- A pair of these joins a robot's hull lid to the plate that carries its sensors and spray tank. Customers will want to shift or swap that equipment.
- Datum: middle of the rail's length, on the lid's flat top.
- From below: M6 screws through the lid at 120 mm either side of the datum.
- From above: M6 screws through the 4 mm sensor plate at 176 mm either side.
- Nuts and screw ends hang 10 mm below the plate, and screw heads stand 7 mm above the lid. A 5 mm lamp cable has to run lengthwise between the two.
- The lid is 416 mm long.
- Load: 570 N down on each rail, jolts included.
- Outdoors, wet and muddy. 100 a year.

Equipment that moves about calls for fixings that slide. So I use anodised 30 x 30 mm slotted profile in 6063-T6, with an 8 mm slot in every face for M6 slot nuts. The bottom slot takes the lid's screws and the top one the plate's. No hole is drilled, and a new layout needs no new rail.

The 30 mm height clears the 10 mm of nuts above and the 7 mm of heads below, with 13 mm to spare. The lamp's cable lies in a side slot, out of harm's way.

The only cut is the length. The outer slot nuts are 16 mm long and centred 176 mm out, so they end at 184 mm. At 384 mm the rail runs 8 mm past them at each end and stays within the lid. The nuts slide in from the open ends, so the saw cuts are deburred.

The part in OpenSCAD (millimetres):

```openscad
// Payload rail, drawn along z about the middle of its length; the origin is on the profile's axis, 15 mm above the lid.

$fn = 96;

PROFILE = 30;
SLOT_W = 8.2;
SLOT_LIP = 2.2;
SLOT_ROOM = 16.5;
SLOT_DEEP = 9;
PROFILE_CORE = 6.8;
PAYLOAD_RAIL_L = 384;

module profile_outline() {
    face = PROFILE / 2;
    mouth = SLOT_W / 2;
    room = SLOT_ROOM / 2;
    corner = 1;
    lip = face - SLOT_LIP;
    floor_x = face - SLOT_DEEP;

    slot = [
        [face, mouth],
        [lip, mouth],
        [lip, room],
        [room + 1.6, room],
        [floor_x, floor_x - 1.6]
    ];
    quarter = [
        [face, corner - face],
        for (p = slot) [p[0], -p[1]],
        for (i = [len(slot) - 1 : -1 : 0]) slot[i],
        [face, face - corner]
    ];

    polygon([
        for (t = [[1, 0], [0, 1], [-1, 0], [0, -1]], p = quarter)
            [p[0] * t[0] - p[1] * t[1], p[0] * t[1] + p[1] * t[0]]
    ]);
}

length = PAYLOAD_RAIL_L;

linear_extrude(height = length, center = true)
    difference() {
        profile_outline();
        circle(d = PROFILE_CORE);
    }
```
